Each arm of a drone ends in a navigation light. This part closes the arm's end and lets the light out, forward and to the sides.

- The arm ends in a metal ring, 35 mm inside and 42 mm outside. Its bore is free for 9 mm. A slit 1.5 mm wide runs through its wall along the underside, out to the end face. A 5.5 mm hole leads up into the arm from below, 13 mm from the end face. On one arm in four a lead in a bush fills it; on the others it stands open.
- Two M3 threads go through the ring from opposite sides, 4 mm from its end face. Screws in metal threads are set with medium threadlocker on this drone.
- The light is a round board, 29.8 mm across and 1.6 mm thick, with six LEDs 1.6 mm high on its front. It gives off 2 W, is glued in from behind, and has its socket on the back.
- Spray, sun, and knocks when the arms are folded or carried.

800 are needed a year.

Light and knocks together call for clear polycarbonate, and 800 a year justify a mould. The grade must be UV-stabilised, as the plain one yellows and turns brittle in the sun.

A hollow plug, 8 mm long, enters the ring. It tapers from 34.8 to 34.4 mm, which eases both release and fitting. Two 3.1 mm holes, drilled 4 mm from the shoulder, take the tips of the ring's screws. Liquid threadlocker would crack the polycarbonate there, so these two screws need a dry nylon patch instead.

The plug alone would let spray reach the board's socket: it has 0.2 mm of play, the ring's slit opens behind it, and so does the empty 5.5 mm hole on three arms in four. So the lens is fitted with alkoxy-cure silicone, which spares polycarbonate. It goes round the plug at its shoulder, under the two screws' heads, and into the last 20 mm of the slit. That is past the 5.5 mm hole, which the slit crosses, so that no water creeps in round the lead's bush. Where the hole stands open, silicone fills it too.

Outside stands a shallow dome, 11 mm high and 2.4 mm thick at its middle. Ten rounded lobes surround it and bring the diameter to 39 mm. They rest on the ring's end face and set the depth, yet stay inside its 42 mm, so the metal takes a sideways knock first.

The board slides in from behind to a ledge 2 mm below the shoulder, where the recess narrows from 30 to 28.8 mm. The LEDs then shine into the hollow dome without touching it. The mould parts at the shoulder, so no line crosses the dome.

The model, in OpenSCAD:

```openscad
// Tip lens, sealed into its ring with alkoxy-cure silicone when it is fitted.

$fn = 96;

TUBE_D = 35;
MOUNT_END = 46;
LENS_DOG = 42;
LENS_D = 39;
LENS_L = 11;
LENS_PLUG = 8;
LENS_LOBES = 10;
BOTH = [-1, 1];

LENS_HOLE_D = 3.1;
LENS_HOLE_DEPTH = 3.5;
LED_SEAT = -2;

eps = 0.01;

// Revolves a closed list of [radius, place along the axis].
module turn(profile) {
    rotate_extrude() polygon(profile);
}

// A crown of lobes round a shallow dome, on a plug that enters the ring at the arm's end;
// z = 0 lies on the ring's end face, and z points outward.
module lens_blank() {
    r = LENS_D / 2;
    plug = TUBE_D / 2 - 0.1;

    difference() {
        union() {
            turn([
                [0, LENS_L],
                [6, LENS_L - 0.3],
                [11, LENS_L - 1.5],
                [r - 3.5, LENS_L - 4],
                [r - 2.2, LENS_L - 7],
                [r - 1.8, 0],
                [plug, 0],
                [plug - 0.2, -LENS_PLUG],
                [0, -LENS_PLUG]
            ]);
            for (k = [0 : LENS_LOBES - 1])
                rotate([0, 0, k * 360 / LENS_LOBES])
                    translate([r - 4, 0, 0])
                        turn([
                            [0, 0],
                            [4, 0],
                            [3.8, LENS_L - 5],
                            [3.1, LENS_L - 3],
                            [1.6, LENS_L - 1.8],
                            [0, LENS_L - 1.5]
                        ]);
        }
        turn([
            [0, -LENS_PLUG - eps],
            [plug - 2.2, -LENS_PLUG - eps],
            [plug - 2.2, -LENS_PLUG],
            [plug - 2.4, LED_SEAT],
            [plug - 3, LED_SEAT + 0.01],
            [r - 4.6 - 0.7, LENS_L - 6.5],
            [10, LENS_L - 3.6],
            [0, LENS_L - 2.4]
        ]);
    }
}

module lens_holes() {
    for (s = BOTH)
        translate([0, s * TUBE_D / 2, LENS_DOG - MOUNT_END])
            rotate([s * 90, 0, 0])
                cylinder(d = LENS_HOLE_D, h = LENS_HOLE_DEPTH);
}

difference() {
    lens_blank();
    lens_holes();
}
```
